A welding cable in a 35 mm conduit passes a robot's shoulder and should be held close to the joint's axis, where it moves least. Positions are (across, up along the arm) from the shoulder axis, in mm.

- Lower arm: milled pad, ±46 across and 132 to 153 up, with M6 threads at (±33, 142). Below the pad the arm is open, and its rim drops back from the pad's plane.
- Conduit holder: round, 78 across, centred at (0, 5), two M6 screws at (±25, 5) that reach 6 mm past its foot.
- A grease nipple at (55, -32) must stay within reach.
- Load: about 2 kg of conduit, jerked at 5 g, so 100 N in any direction.
- Weld spatter, dust; 1,200 a year.

Pad and holder lie in one plane, so a flat plate does it, with no bend to set. It hangs from the pad and ends in a round of 45 mm radius behind the holder. That gives the 78 mm foot full support and stays about 20 mm clear of the grease nipple's centre.

The sides run almost straight up, so the plate is about 90 mm wide all the way. A pull of 100 N square to the plate bends it most at the pad's lower edge, 127 mm from the holder: 12,700 / (90 × 6² / 6) = 24 MPa. In S355 that is little.

The 6 mm thickness comes from the holder's screws, which reach just that far and get six turns of M6 thread. Loose nuts behind the plate would be hard to reach. The plate is laser-cut, tapped and powder coated black against rust and spatter.

CAD program (build123d, mm):

```python
"""Shoulder bracket."""

import math
from build123d import *

CENTRE = [(0, 0)]


def polar(r, angle, at=(0, 0)):
    return at[0] + r * math.cos(math.radians(angle)), at[1] + r * math.sin(math.radians(angle))


def circle_of(d, count, first=0, at=(0, 0)):
    return [polar(d / 2, first + 360 * k / count, at) for k in range(count)]


def grown(outline, by):
    return [(u, v, r + by) for u, v, r in outline]


CLEAR = {3: 3.4, 4: 4.5, 5: 5.5, 6: 6.6, 8: 9, 10: 11, 12: 13.5, 16: 18}
CONDUIT = 35


def clamp_screws(bore, at=(0, 0), angle=0):
    """The two screws of a clamp whose bore lies at that angle."""
    return circle_of(bore + 15, 2, angle + 90, at)


DRESS_SCREWS = [(-33, 142), (33, 142)]
SHOULDER_BRACKET, DRESS_SHEET, SHOULDER_CLAMP_AT = [(0, 5, 45), (33, 142, 11), (-33, 142, 11)], 6, (0, 5)
WAY = {"X": Vector(1, 0, 0), "Y": Vector(0, 1, 0), "Z": Vector(0, 0, 1)}
CUT = Mode.SUBTRACT


def across(axis, level):
    return {"X": Plane.YZ.offset(level), "Y": Plane.XZ.offset(-level), "Z": Plane.XY.offset(level)}[axis]


def tangents(outline):
    """For each circle of an outline: where the outline meets it, the middle of its arc, and where it leaves."""
    pairs = zip(outline, outline[1:] + outline[:1])
    normals = [math.degrees(math.atan2(b[1] - a[1], b[0] - a[0]) - math.acos((a[2] - b[2]) / math.dist(a[:2], b[:2]))) for a, b in pairs]
    arcs = []
    for (u, v, r), come, go in zip(outline, normals[-1:] + normals[:-1], normals):
        turn = (go - come) % 360 if r > 0 else -((come - go) % 360)
        arcs.append([polar(r, come + turn * part, (u, v)) for part in (0, 0.5, 1)])
    return arcs


def sketch_of(plane, outline):
    with BuildSketch(plane) as sketch:
        if len(outline) == 1:
            with Locations(outline[0][:2]):
                Circle(outline[0][2])
        else:
            arcs = tangents(outline)
            with BuildLine():
                for arc, following in zip(arcs, arcs[1:] + arcs[:1]):
                    ThreePointArc(*arc)
                    Line(arc[2], following[0])
            make_face()
    return sketch.sketch


def slab(axis, outline, start, end, draft=0, edge=0, mode=Mode.ADD, tilt=0):
    """An outline drawn from start to end; it narrows by the draft, and its far edge is rounded."""
    with BuildPart() as piece:
        first = sketch_of(across(axis, start), outline)
        if draft:
            loft([first, sketch_of(across(axis, end), grown(outline, -abs(end - start) * math.tan(math.radians(draft))))], ruled=True)
        else:
            extrude(first, end - start, dir=WAY[axis])
        if edge:
            fillet(piece.faces().sort_by(Axis((0, 0, 0), WAY[axis] * (end - start)))[-1].edges(), edge)
    return add(piece.part, rotation=(0, tilt, 0), mode=mode)


def rod(axis, d, start, end, at=CENTRE, mode=Mode.ADD):
    with BuildSketch(across(axis, start)) as sketch:
        with Locations(*at):
            Circle(d / 2)
    extrude(sketch.sketch, end - start, dir=WAY[axis], mode=mode)


with BuildPart() as plate:
    slab("Z", SHOULDER_BRACKET, 0, DRESS_SHEET)
    rod("Z", CLEAR[6], 0, DRESS_SHEET, DRESS_SCREWS, CUT)
    rod("Z", 6, 0, DRESS_SHEET, clamp_screws(CONDUIT, SHOULDER_CLAMP_AT, 90), CUT)

result = plate.part
```
